Everything in a 7 kg label feeder hangs on this upright plate, by which it is also lifted out. With x forward from the machine's rear edge and z up from the bench, its near face carries a 200 mm reel on an M6 screw at (-175, 280) and M4 guide axles at (-81, 383), (-89, 176) and (-65, 117); winder motors with 12 mm pilots sit behind it at (-139, 95) and (-146, 471). A stepper (22 mm pilot, M3 on a 31 mm square) sits at (67, 97.5) and a 13 mm roller bearing at (67, 136.5); stepper and roller each carry a 41 mm gear, 2 mm behind the plate. A shoe below locates on 4 mm dowels at (70, 61) and (125, 61), and a deck is screwed down with M3 onto the top edge at z 164. The nip's rocker turns on a 5 mm pin at (40, 155), and its release cam in a 10 mm hole at (22, 156), beside a 4 mm stop pin at (29.4, 148.6). M3 screws from behind hold the shoe at (-50, 61), (39, 61), (97, 61) and (155, 61), the web's entry block at (-26, 163) and (-12, 153), the head's front at (161.5, 136) and (165, 90), a liner bar at (7, 150) and a liner chute at (100, 143) and (122, 146). A guard over the gears is screwed to the back with M3 at (37, 127) and (97, 127). A flush cover closes a 44 mm hole at (-180, 95), and a case for the feeder's board is held by M3 screws at (-227, 397) and (-218, 456). The roll weighs about 1 kg and the nip presses with 47 N. Yearly need: 300.

One plate holds every axis, so the web's rollers stay parallel without adjustment. It is 6061, laser cut to a blank and then routed from both sides; its bearing and dowel holes are brought to size in the same work. The five M3 threads in the top edge take a third set-up, with an angle head. The plate lies flat with that edge free, since its rear rises 350 mm above the edge, only 60 mm from the nearest thread, and would stop a spindle from coming down on it.

The thickness is 8 mm. An M3 thread in the middle of the top edge then has 2.5 mm of metal on each side, and screw heads can sink 4 mm into the back with 4 mm left under them. They must sink: the stepper's screws lie partly behind its gear, which has only 2 mm of room, and an M3 cap head is 3 mm high.

The outline follows the work. It is low under the deck at the front and rises at the rear to 514 mm for the upper winder. A slot of 31 by 103 mm near the rear edge takes a hand, and its edge on the near face is chamfered by 1 mm. Two 9 mm holes pass cables.

The model, in FreeCAD:

```python
"""Spine. Its x and y are the brief's x and z. The near face lies at z = 0, and the back at z = -8."""

import math
import FreeCAD as App
import Part
from FreeCAD import Vector

FOOT_H = 25
BASE_T = 18
BASE_TOP = FOOT_H + BASE_T
SPINE_T = 8
SPINE_LEAN = 9
HEAD_TOP, HEAD_FRONT, HEAD_NOSE, HEAD_STEP, ENTRY_TOP, DECK_REAR = 164, 166, 180, 130, 171.5, -18
SPINE_LOW = 55
SHOE_SIDE, SHOE_DOWELS = [(x, 61) for x in (-50, 39, 97, 155)], [(70, 61), (125, 61)]
ENTRY_SIDE, FRONT_SIDE, LINER_BAR = [(-26, 163), (-12, 153)], [(161.5, 136), (165, 90)], (7, 150)
CHUTE_SIDE = [(100, 143), (122, 146)]
SPINE_SCREWS = SHOE_SIDE + CHUTE_SIDE + ENTRY_SIDE + FRONT_SIDE + [LINER_BAR]
STEPPER_AT = (67, 97.5)
STEPPER_PITCH = 31
STEPPER_HOLES = [(STEPPER_AT[0] + i * STEPPER_PITCH / 2, STEPPER_AT[1] + j * STEPPER_PITCH / 2) for i in (-1, 1) for j in (-1, 1)]
MODULE = 1
TEETH = 39
ROLLER_AT = (STEPPER_AT[0], STEPPER_AT[1] + MODULE * TEETH)
ROCKER_AT = (40, 155)
CAM_AT = (22, 156)
CAM_JOURNAL = 10
LEVER_STOP = 10.5
LEVER_PIN = tuple(c + way * LEVER_STOP * math.sqrt(0.5) for c, way in zip(CAM_AT, (1, -1)))
ROLLER_BEARING = (6, 13, 5)
GUARD_SCREWS = [(STEPPER_AT[0] + i * 30, STEPPER_AT[1] + MODULE * TEETH / 2 + 10) for i in (-1, 1)]
CLAMP_X = (-2, 56, 98)
BED_SCREW_X = (134, 154)
SPARE_HOLES = [(-53, 96), (12, 96)]
SPINE_WAYS = [(26, 84), (140, 112)]
GUIDES = [(-81, 383), (-89, 176), (-65, 117)]
REEL_AT = (-175, 280)
WINDERS = [(-139, 95), (-146, 471)]
WINDER_PITCH = 20
WINDER_PILOT = 12
COVER_AT, COVER_D, COVER_T, COVER_PITCH = (-180, 95), 60, 2, 67
SPINE_REAR, SPINE_KNEE, SPINE_TOP, HAND_SLOT, HAND_CHAMFER = -268, 190, 514, (-262, -231, 51, 154, 6.5), 1
CASE_UP = 181
CASE_FEET = (30, 90)
PITCH = {1.6: 0.35, 2: 0.4, 2.5: 0.45, 3: 0.5, 4: 0.7, 5: 0.8, 6: 1, 8: 1.25}
CORE = {1.6: 1.25, 2: 1.6, 2.5: 2.05, 3: 2.5, 4: 3.3, 5: 4.2, 6: 5, 8: 6.8}
CLEAR = {2: 2.4, 2.5: 2.9, 3: 3.4, 4: 4.5, 5: 5.5, 6: 6.6}
COUNTERBORE = {3: 6.2, 4: 7.8, 5: 9.5, 6: 11}
POINT = math.tan(math.radians(20))  # of a 140 degree drill
TIGHT = 0.01
ROLLER_SEAT = round(ROLLER_BEARING[1] - TIGHT, 2)  # reamed
Y = Vector(0, 1, 0)
Z = Vector(0, 0, 1)


def polar(r, angle):
    return r * math.cos(math.radians(angle)), r * math.sin(math.radians(angle))


def circle_of(pcd, count, start=0):
    return [polar(pcd / 2, start + 360 * k / count) for k in range(count)]


def bend(before, p, after, radius):
    """Start, middle and end of the arc that rounds the corner p."""
    if not radius:
        return (p,)
    a, b = (before - p).normalize(), (after - p).normalize()
    half = a.getAngle(b) / 2
    reach = radius / math.tan(half)
    return p + a * reach, p + (a + b).normalize() * (radius / math.sin(half) - radius), p + b * reach


def linked(bends):
    """The arcs of these corners and the lines between them."""
    edges = []
    for last, this in zip(bends, bends[1:]):
        if (last[-1] - this[0]).Length > 1e-6:
            edges.append(Part.LineSegment(last[-1], this[0]).toShape())
        if len(this) == 3:
            edges.append(Part.Arc(*this).toShape())
    return Part.Wire(edges)


def outline(*corners):
    """A closed face through (x, y), or (x, y, radius) where the corner is rounded."""
    points = [Vector(c[0], c[1], 0) for c in corners]
    bends = [bend(points[k - 1], points[k], points[(k + 1) % len(points)], c[2] if len(c) > 2 else 0) for k, c in enumerate(corners)]
    return Part.Face(linked(bends[-1:] + bends))


def rect(x0, x1, y0, y1, r=0):
    return outline((x0, y0, r), (x1, y0, r), (x1, y1, r), (x0, y1, r))


def centred(w, h, r=0, at=(0, 0)):
    return rect(at[0] - w / 2, at[0] + w / 2, at[1] - h / 2, at[1] + h / 2, r)


def pad(face, z0, z1):
    """Extrudes a face from z0 to z1."""
    return face.translated(Vector(0, 0, z0)).extrude(Vector(0, 0, z1 - z0))


def level(points, z):
    return [(*p, z) for p in points]


def sink(points, way, profile):
    """Tools for round holes of this (radius, depth) profile in the face that looks that way."""
    tools = []
    for point in points:
        for (r0, d0), (r1, d1) in zip(profile, profile[1:]):
            start = Vector(*point) - way * d0
            if d1 == d0:
                continue
            if r0 == r1:
                tools.append(Part.makeCylinder(r0, d1 - d0, start, -way))
            else:
                tools.append(Part.makeCone(r0, r1, d1 - d0, start, -way))
    return tools


def holes(points, way, d, depth, lead=0):
    """Drilled or reamed holes."""
    mouth = [(d / 2 + lead, 0), (d / 2, lead)] if lead else [(d / 2, 0)]
    return sink(points, way, mouth + [(d / 2, depth)])


def tapped(points, way, size, depth):
    """Blind threads, with the core hole three pitches deeper."""
    core, deep = CORE[size] / 2, depth + 3 * PITCH[size]
    return sink(points, way, [(size / 2, 0), (size / 2, depth), (core, depth), (core, deep), (0, deep + core * POINT)])


def counterbored(points, way, size, seat, depth):
    return sink(points, way, [(COUNTERBORE[size] / 2, 0), (COUNTERBORE[size] / 2, seat), (CLEAR[size] / 2, seat), (CLEAR[size] / 2, depth)])


def countersunk(points, way, size, depth):
    return sink(points, way, [(1.12 * size, 0), (CLEAR[size] / 2, 1.12 * size - CLEAR[size] / 2), (CLEAR[size] / 2, depth)])


def beside(at, pitch, angle=0):
    """Two holes about a centre."""
    return [(at[0] + x, at[1] + y) for x, y in circle_of(pitch, 2, angle)]


lean = math.radians(SPINE_LEAN)
CASE_BOLTS = [(SPINE_REAR + (CASE_UP + y) * math.sin(lean) + 8 * math.cos(lean),
               SPINE_KNEE + (CASE_UP + y) * math.cos(lean) - 8 * math.sin(lean)) for y in CASE_FEET]


def cover_lobe(rim, root, end, half, r, angle):
    """The arcs of a lug or ear that stands out of the rim at this angle."""
    c = Vector(math.sqrt((rim + root) ** 2 - (half + root) ** 2), half + root, 0)
    leave = (Vector(c.x, half, 0), c - (c / (rim + root) + Y).normalize() * root, c * (rim / (rim + root)))
    enter = tuple(Vector(p.x, -p.y, 0) for p in reversed(leave))
    low, high = Vector(end, -half, 0), Vector(end, half, 0)
    arcs = [enter, bend(enter[-1], low, high, r), bend(low, high, leave[0], r), leave]
    turn = App.Rotation(Z, angle)
    return [tuple(turn.multVec(p) for p in arc) for arc in arcs]


def cover_outline(gap):
    """The flush cover's disc, lugs and ears, and with a gap its recess."""
    rim = COVER_D / 2 + gap
    lug = ((COVER_PITCH + 12) / 2 + gap, 7 + gap, 3 + gap)
    ear = (COVER_D / 2 - 2 + 9 / 2 + gap, 11 / 2 + gap, 2 + gap)
    lobes = [cover_lobe(rim, 1.2 - gap, *size, angle)
             for size, angle in ((ear, 45), (lug, 90), (ear, 135), (ear, 225), (lug, 270), (ear, 315))]
    bends = []
    for lobe, following in zip(lobes, lobes[1:] + lobes[:1]):
        start, end = lobe[-1][-1], following[0][0]
        bends += lobe + [(start, (start + end).normalize() * rim, end)]
    return Part.Face(linked(bends[-1:] + bends))


top_rear = SPINE_REAR + (SPINE_TOP - SPINE_KNEE) * math.tan(math.radians(SPINE_LEAN))
spine = pad(outline((SPINE_REAR, BASE_TOP, 10), (-117, BASE_TOP, 8), (-107, SPINE_LOW, 8), (HEAD_NOSE, SPINE_LOW), (HEAD_NOSE, HEAD_STEP), (HEAD_FRONT, HEAD_STEP, 3.2),
                    (HEAD_FRONT, HEAD_TOP), (DECK_REAR - 4, HEAD_TOP, 3.2), (DECK_REAR - 4, ENTRY_TOP), (-62, ENTRY_TOP, 6.5), (-62, 450, 20), (-120, SPINE_TOP, 20),
                    (top_rear, SPINE_TOP, 22), (SPINE_REAR, SPINE_KNEE, 60)), -SPINE_T, 0)

spine = spine.cut(pad(rect(*HAND_SLOT), -SPINE_T, 0))
x0, x1, y0, y1 = HAND_SLOT[:4]
slot_edges = [e for e in spine.Edges if e.CenterOfMass.z > -0.01
              and x0 - 0.1 < e.CenterOfMass.x < x1 + 0.1 and y0 - 0.1 < e.CenterOfMass.y < y1 + 0.1]
spine = spine.makeChamfer(HAND_CHAMFER, slot_edges)

cover_at = Vector(*COVER_AT, 0)
spine = spine.cut(Part.makeCylinder(44 / 2, SPINE_T, Vector(*COVER_AT, -SPINE_T)))
spine = spine.cut([pad(cover_outline(0.2).translated(cover_at), -COVER_T, 0),
                   pad(centred(13, 10, 3, (COVER_AT[0] - COVER_D / 2 - 4, COVER_AT[1])), -COVER_T, 0)])
ear_slot = pad(rect(COVER_D / 2 - 5, COVER_D / 2 + 4.5, -7, 7, 3.2), -2 * COVER_T, 0)
spine = spine.cut([ear_slot.rotated(Vector(0, 0, 0), Z, a).translated(cover_at) for a in (45, 135, 225, 315)])

tools = holes(level(beside(COVER_AT, COVER_PITCH, 90), -COVER_T), Z, 3, SPINE_T - COVER_T)
tools += holes(level(WINDERS, 0), Z, WINDER_PILOT, SPINE_T)
tools += countersunk([(*p, 0) for at in WINDERS for p in beside(at, WINDER_PITCH, 90)], Z, 3, SPINE_T)
tools += holes(level(GUIDES, 0), Z, CLEAR[4], SPINE_T)
tools += holes([(*REEL_AT, 0)], Z, CLEAR[6], SPINE_T)
tools += holes([(*STEPPER_AT, 0)], Z, 22, SPINE_T, lead=0.3)
tools += holes([(*ROLLER_AT, 0)], Z, ROLLER_SEAT, SPINE_T, lead=0.3)
tools += holes(level(SHOE_DOWELS, 0), Z, 4, SPINE_T, lead=0.3)
for at, d in ((ROCKER_AT, 5 - TIGHT), (LEVER_PIN, 4 - TIGHT), (CAM_AT, CAM_JOURNAL)):
    tools += holes([(*at, 0)], Z, d, SPINE_T, lead=0.3)
tools += holes(level(SPINE_WAYS, 0), Z, 9, SPINE_T)  # cable ways
tools += holes(level(CASE_BOLTS + GUARD_SCREWS + SPARE_HOLES, 0), Z, 3, SPINE_T)
tools += counterbored(level(SPINE_SCREWS + STEPPER_HOLES, -SPINE_T), -Z, 3, 4, SPINE_T)
tools += tapped([(x, HEAD_TOP, -SPINE_T / 2) for x in CLAMP_X + BED_SCREW_X], Y, 3, 9)
spine = spine.cut(tools)

result = spine.removeSplitter()
Part.show(result)
```
